Two equal gears step up the speed in a toy's spark drive, each turning a 10-tooth brass pinion 4.4 times as fast as itself. The pinion has module 0.5, a pressure angle of 20 degrees and a profile shift of +0.3, at a centre distance of 13.5 mm. Each gear is carried on a 3.2 mm brass spigot, against the end faces of another such pinion, and passes on up to 14 N mm; other shafts leave it a radius of 11.9 mm. With two in each toy, 200,000 are needed a year.

A ratio of 4.4 on a 10-tooth pinion means 44 teeth. The centre distance is the plain sum of the pitch radii, 11 + 2.5 mm, so the pinion's shift of +0.3 has to be matched by −0.3 here. That gives a tip radius of 11.35 mm, inside the room.

The tooth force is only 14/11 = 1.3 N, so 0.6 mm steel sheet is enough. At 200,000 a year the whole gear is stamped: bore and windows are pierced first, then the teeth are blanked in one stroke. Zinc plating keeps it from rusting.

The 3.2 mm bore fits the spigot, whose end is staked over the sheet. Four windows of 5.6 mm take out about a quarter of the weight. They leave 1.6 mm round the bore for the staking and 1.4 mm under the teeth.

CAD program (build123d, mm):

```python
"""Wheel."""

import math
from build123d import *

MODULE, SHIFT, BACKLASH = 0.5, 0.3, 0.05
WHEEL_TEETH = 44
WHEEL_T = 0.6
SPIGOT_D = 3.2
WHEEL_HOLES, WHEEL_HOLE_R, WHEEL_HOLE_D = 4, 6, 5.6


def reach(start, distance, angle):
    return start[0] + distance * math.cos(math.radians(angle)), start[1] + distance * math.sin(math.radians(angle))


def flank(module, teeth, shift, steps=2):
    """Radius and half angle of an involute tooth, from root to tip."""
    pitch, pressure = module * teeth / 2, math.radians(20)
    base, root, tip = pitch * math.cos(pressure), pitch + module * (shift - 1.25), pitch + module * (shift + 1)
    half = (module * (math.pi / 2 + 2 * shift * math.tan(pressure)) - BACKLASH) / (2 * pitch) + math.tan(pressure) - pressure
    low = max(base, root)
    points = [(r, math.degrees(half - math.tan(a := math.acos(base / r)) + a)) for r in (low + (tip - low) * k / steps for k in range(steps + 1))]
    return [(root, points[0][1])] * (root < base) + points


def gear(module, teeth, shift):
    points, edges, step = flank(module, teeth, shift), [], 360 / teeth
    for k in range(teeth):
        up, down = ([reach((0, 0), r, k * step + way * a) for r, a in points] for way in (-1, 1))
        for side in (up, down):
            edges += [Edge.make_three_point_arc(*side[-3:]), *([Edge.make_line(*side[:2])] if len(side) > 3 else [])]
        edges.append(Edge.make_three_point_arc(up[-1], reach((0, 0), points[-1][0], k * step), down[-1]))
        edges.append(Edge.make_three_point_arc(down[0], reach((0, 0), points[0][0], (k + 0.5) * step), reach((0, 0), points[0][0], (k + 1) * step - points[0][1])))
    face = Face(Wire(edges))
    return face if face.normal_at().Z > 0 else -face


with BuildPart() as wheel:
    with BuildSketch():
        add(gear(MODULE, WHEEL_TEETH, -SHIFT))
        Circle(SPIGOT_D / 2, mode=Mode.SUBTRACT)
        with PolarLocations(WHEEL_HOLE_R, WHEEL_HOLES):
            Circle(WHEEL_HOLE_D / 2, mode=Mode.SUBTRACT)
    extrude(amount=WHEEL_T)

result = wheel.part
```
